Four small fans cool the heat sinks under an analyzer's incubator, and each should draw fresh air from outside instead of warm air from the casing. This part joins one fan to the slots below it. The fan's frame is 40 x 40 mm with four holes on a 32 mm square, of which two on a diagonal carry screws, M3. From the fan's inlet face downward, the steel base's top is at 16.4 mm and its underside at 21.4 mm, with a 37 mm hole on the fan's axis. The casing's slotted floor is at 25.4 mm. Air is at room temperature and the only load is the fan's vibration. 4,000 a year.

At 4,000 a year a small single-cavity mould pays for itself, and ABS is ample for room air and no load.

The duct is a flange with a short tube. The flange copies the fan's frame, 40 x 40 mm and 1.5 mm thick, and is held by the fan's own screws, so it needs no fastening of its own. All four holes are there, at 3.4 mm, and it fits whichever way it is turned.

The tube tapers from 36 to 35 mm outside, which draws from the mould and leaves about 0.8 mm all round in the base's hole. With a 1.5 mm wall its bore is 33 mm at the fan.

It is 24.4 mm long and so ends 1 mm above the casing's floor. That gap takes up tolerance without touching, and lets in little warm air compared with the open slots.

The model, in CadQuery:

```python
"""Cooler duct. z = 0 is the fan's inlet; it ends just above the slots in the lower casing's floor."""

import cadquery as cq

TUB_WALL = 3
FOOT_H = 21
CHANNEL_Z = (83, 89, 111, 121)
COOLER_H, COOLER_HOLES, DUCT_D, DUCT_WALL = 33.6, 32, 36, 1.5  # each fan draws outside air through a duct
CLEARANCE = {2.9: 3.4, 3: 3.4, 4: 4.5, 5: 5.5, 6: 6.6}


def cone(d0, d1, length):
    return cq.Solid.makeCone(d0 / 2, d1 / 2, length, cq.Vector(0, 0, 0), cq.Vector(0, 0, -1))


length = CHANNEL_Z[0] - COOLER_H - FOOT_H - TUB_WALL - 1
duct = (
    cq.Workplane("XY")
    .rect(40, 40)
    .extrude(-DUCT_WALL)
    .edges("|Z")
    .fillet(3)
    .cut(
        cq.Workplane("XY")
        .rarray(COOLER_HOLES, COOLER_HOLES, 2, 2)
        .circle(CLEARANCE[3] / 2)
        .extrude(-DUCT_WALL)
    )
    .union(cq.Workplane(obj=cone(DUCT_D, DUCT_D - 1, length)))
    .cut(cq.Workplane(obj=cone(DUCT_D - 2 * DUCT_WALL, DUCT_D - 2 * DUCT_WALL - 1, length)))
)

result = duct
```
